- The floor of a drone's battery bay; 200 a year. Datum: x from the centreline, s back from the nose.
- Frames, 3 thick, stand under it from s = 112, 243 and 310. The first two have a tab, 16 wide, rising 3.
- At s = 496 to 499 it enters a frame's opening, where the next floor has a notch 40.15 wide.
- Two packs, 2.45 kg each, 62 x 195, at x = ±32 from s = 180. Straps 20 wide pass round packs and floor at s = 218 and 290.
- Pack stops: 5.7 pegs at x = ±22, s = 160 and 395; an M4 screw at s = 166.
- Units hang on M3 screws at x = 0, s = 353, 425; x = 38.5, s = 319, 379, 389, 445; x = -38.5, s = 395, 439. Nothing may stand up under the packs.
- Cables rise at s = 470, up to x = ±50.
- Room: x = ±66, inside the frame at s = 310. Landings at 3 g.

At 3 g the packs press with 144 N, or 0.74 N per mm of length. Of the longest bay, s = 313 to 496, they load the first 62. The floor is plywood, 3 thick and 130 wide. Beside the cable opening only 20 of width is left, and their 0.32 N m gives 11 MPa.

A laser cuts the whole outline and every opening in one pass. The frames' tabs enter slots of 16.15 x 3.15, which set the floor in place. A tab 40 wide at the rear locks into the next floor. Notches 2 deep in the edges let the straps run straight down the packs' sides.

The eight M3 holes are countersunk in a jig afterwards, so that the screw heads lie flush; two of them are under the packs. A window of 110 x 30 passes the cables. Four openings of 38 x 30 under the packs save weight, and the front corners are rounded to 12.

CAD program (CadQuery, mm):

```python
"""Battery tray."""

import cadquery as cq

PLY = 3
SLOT_PLAY = 0.15
CLEAR = {3: 3.4, 4: 4.5, 5: 5.3, 10: 10.2, 12: 12.2, 16: 16.2}  # clearance holes by thread
CRADLE_S = 112
LEG_FRAME_S = 243
REAR_FRAME_S = 496
TRAY_HALF = 65
TRAY_NOSE_S = 104
TAB = 16
PACK = (62, 195, 90)  # six cells, 22 Ah
PACK_S = 180
PACK_X = 32
STRAP_S = (218, 290)
STRAP_WIDTH = 20
STOP_PEGS = [(-22, -20), (22, -20)]
STOP_PEG_D = 6
STOP_SCREW_Y = -14
PACK_POLES = 13
PLUS_X = PACK_X + PACK_POLES / 2
HUNG = {  # under the tray: x, first station, size
    "Cruise controller": (0, 358, (36, 62, 20)),
    "Main fuse": (PLUS_X, 324, (24, 50, 20)),
    "Master switch": (PLUS_X, 394, (24, 46, 20)),
    "Current sensor": (-PLUS_X, 400, (24, 34, 20)),
}
LUG_OUT = 5
COUNTERSINK = 6.8
RISER_S = 470  # where cables come up through the tray
SIDES = (1, -1)  # left, right
FAR = 400


def about(middle, size):
    return middle - size / 2, middle + size / 2


def window(x, y, radius=0):
    """A block as thick as the ply between two values on each axis."""
    block = (
        cq.Workplane("XY")
        .center(sum(x) / 2, sum(y) / 2)
        .rect(abs(x[1] - x[0]), abs(y[1] - y[0]))
        .extrude(PLY)
    )
    return block.edges("|Z").fillet(radius) if radius else block


LUG_PLACES = [(x, at) for x, s, size in HUNG.values() for at in (s - LUG_OUT, s + size[1] + LUG_OUT)]

tray = window(about(0, 2 * TRAY_HALF), (TRAY_NOSE_S, REAR_FRAME_S))
tray = tray.edges("|Z and <Y").fillet(12)
tray = tray.union(window(about(0, 40), (REAR_FRAME_S, REAR_FRAME_S + PLY)))
for s in (CRADLE_S, LEG_FRAME_S):
    tray = tray.cut(window(about(0, TAB + SLOT_PLAY), about(s + PLY / 2, PLY + SLOT_PLAY)))
for side in SIDES:
    for s in STRAP_S:
        tray = tray.cut(window((side * (PACK_X + PACK[0] / 2), side * FAR), about(s, STRAP_WIDTH + 2)))
    for s in (222, 278):
        tray = tray.cut(window((side * 10, side * 48), about(s, 30), 8))
tray = tray.cut(window(about(0, 110), about(RISER_S, 30), 6))

tray = (
    tray.faces(">Z")
    .workplane(origin=(0, 0, PLY))
    .pushPoints([(x, s) for x, y in STOP_PEGS for s in (PACK_S + y, PACK_S + PACK[1] - y)])
    .hole(STOP_PEG_D)
    .faces(">Z")
    .workplane(origin=(0, 0, PLY))
    .pushPoints([(0, PACK_S + STOP_SCREW_Y)])
    .hole(CLEAR[4])
    .faces(">Z")
    .workplane(origin=(0, 0, PLY))
    .pushPoints(LUG_PLACES)
    .cskHole(CLEAR[3], COUNTERSINK, 90)
)

result = tray
```
